A rover's battery leaves through the belly, standing on this piece, which one person lowers and draws out by hand. Take the middle of the piece as datum, x along the body. The long rails above are 20 mm wide, centred at y ±130, and accept M5 screws anywhere along x. Fixed floor plates begin at x ±116. The battery is 170 mm along x, 205 across and 66 high, and weighs 4 kg; count five times that for rough ground. These are screwed down from above with M4, with no access from below:
- its strap, at (±99, ±15)
- a fuse holder, at (100, 35) and (100, 105)
- a plug socket, at (100, −100) and (100, −56)

The parked body is only just high enough for the battery to pass, so add little height. One a year.

Height is scarce, so this is a flat plate without flanges: 230 × 280 mm of 2.66 mm 5052, laser-cut. It leaves 1 mm to the floor plate at each end. Five times the battery's weight is 200 N. Over the 260 mm between the rails, with the battery bearing on the middle 205, that gives 200 × (2 × 260 − 205) / 8 = 7.9 N m, or 29 MPa, so ribs would buy nothing.

Four M5 screws at x ±80, y ±130 hold it, few enough to undo lying beside the machine. The eight M4 points are 5.4 mm holes for clinch nuts, since no one can hold a nut underneath.

For the hands there are two slots of 70 × 18 mm at x −99, y ±72. They lie between the battery's end at −85 and the plate's edge, so fingers go in without touching the pack. They also let in dust, which I accept. Both are at one end, 99 mm from the battery's middle, so a plate held by them alone tips and drops its other end. They serve only to draw it out. Nor can a palm carry the plate down: the pack leaves the belly only when the plate is almost on the ground, and the hand would be trapped. So eight 10 mm boards, 120 × 400 mm, go with the rover. Before the screws are undone, they are stacked under the middle of the plate, across the body, and fill the 84 mm down to the ground to within 4 mm. They pass between the screws and clear the clinch nuts, and stand out 60 mm on each side of the plate, with a 25 mm finger hole in that end. Boards no longer than the battery's 205 mm would end 37.5 mm inside the plate's sides, and the last would have to be pulled from a 10 mm gap with the fingers under the load. Pulled out from the top, one at a time, the long ones let the plate down in steps of 10 mm while the hands stay outside it.

The part in CadQuery (millimetres):

```python
"""Battery hatch."""

import cadquery as cq

SHEET = 2.66
CLEAR = {3: 3.4, 4: 4.5, 5: 5.5, 8: 9}  # clearance holes
CLINCH_HOLE = 5.4
SIDES = (-1, 1)  # near, far
BODY_W = 280
RAIL = 20
IN_Y = BODY_W / 2 - RAIL
RAIL_Y = IN_Y + RAIL / 2
HATCH_X = 115
FLOOR_SCREW_X = (-270, -150, -80, 80, 150, 270)
GRIP_X, GRIP_Y, GRIP_L, GRIP_W = -99, 72, 70, 18  # finger slots in the hatch, only to draw it out; boards beneath let it down
BATTERY_L = 170
STRAP_SCREW_Y = 15
STRAP_SCREW_X = BATTERY_L / 2 + 14
UNITS = {  # x, y, length, width, height
    "video": (-212, -56, 121, 121, 51), "computer": (-212, 64, 115, 100, 40), "fuse": (100, 70, 24, 56, 20), "socket": (100, -78, 16, 30, 14),
    "contactor": (195, 50, 52, 34, 36), "minus bar": (200, -38, 84, 22, 14), "converter": (195, -98, 64, 36, 24)}
EAR = 7
UNIT_INSET = 12
TRAY_POSTS = [(x, side * 105) for x in (122, 250) for side in SIDES]


def unit_screws(name):
    """Where the screws of a unit on the floor stand, from its middle."""
    _, _, length, width, _ = UNITS[name]
    if name in ("video", "computer"):
        return [(i * (length / 2 - UNIT_INSET), j * (width / 2 - UNIT_INSET)) for i in (-1, 1) for j in (-1, 1)]
    return [(i * (length / 2 + EAR), 0) if length >= width else (0, i * (width / 2 + EAR)) for i in (-1, 1)]


def on_floor(*names):
    return [(UNITS[name][0] + u, UNITS[name][1] + v) for name in names for u, v in unit_screws(name)]


CASE_SCREWS, EAR_SCREWS = on_floor("video", "computer"), on_floor("fuse", "socket", "contactor", "minus bar", "converter")
STRAP_SCREWS = [(i * STRAP_SCREW_X, j * STRAP_SCREW_Y) for i in (-1, 1) for j in (-1, 1)]

floor = (
    cq.Workplane("XY")
    .box(2 * HATCH_X, BODY_W, SHEET, centered=(True, True, False))
    .edges("|Z")
    .fillet(2)
)


def sketch(points):
    return cq.Workplane("XY").pushPoints(points)


floor = (
    floor
    .cut(sketch([(x, side * RAIL_Y) for x in FLOOR_SCREW_X for side in SIDES]).circle(CLEAR[5] / 2).extrude(SHEET))
    .cut(sketch(CASE_SCREWS + TRAY_POSTS).circle(CLEAR[4] / 2).extrude(SHEET))
    .cut(sketch(EAR_SCREWS + STRAP_SCREWS).circle(CLINCH_HOLE / 2).extrude(SHEET))
    # vents of the fixed floor plates; none falls on this one
    .cut(sketch([(x, y + 9 * i) for x, y in ((-136, 0), (136, 30)) for i in range(-3, 4)]).slot2D(24, 4).extrude(SHEET))
    .cut(sketch([(GRIP_X, side * GRIP_Y) for side in SIDES]).slot2D(GRIP_L, GRIP_W, 90).extrude(SHEET))
)

result = floor
```
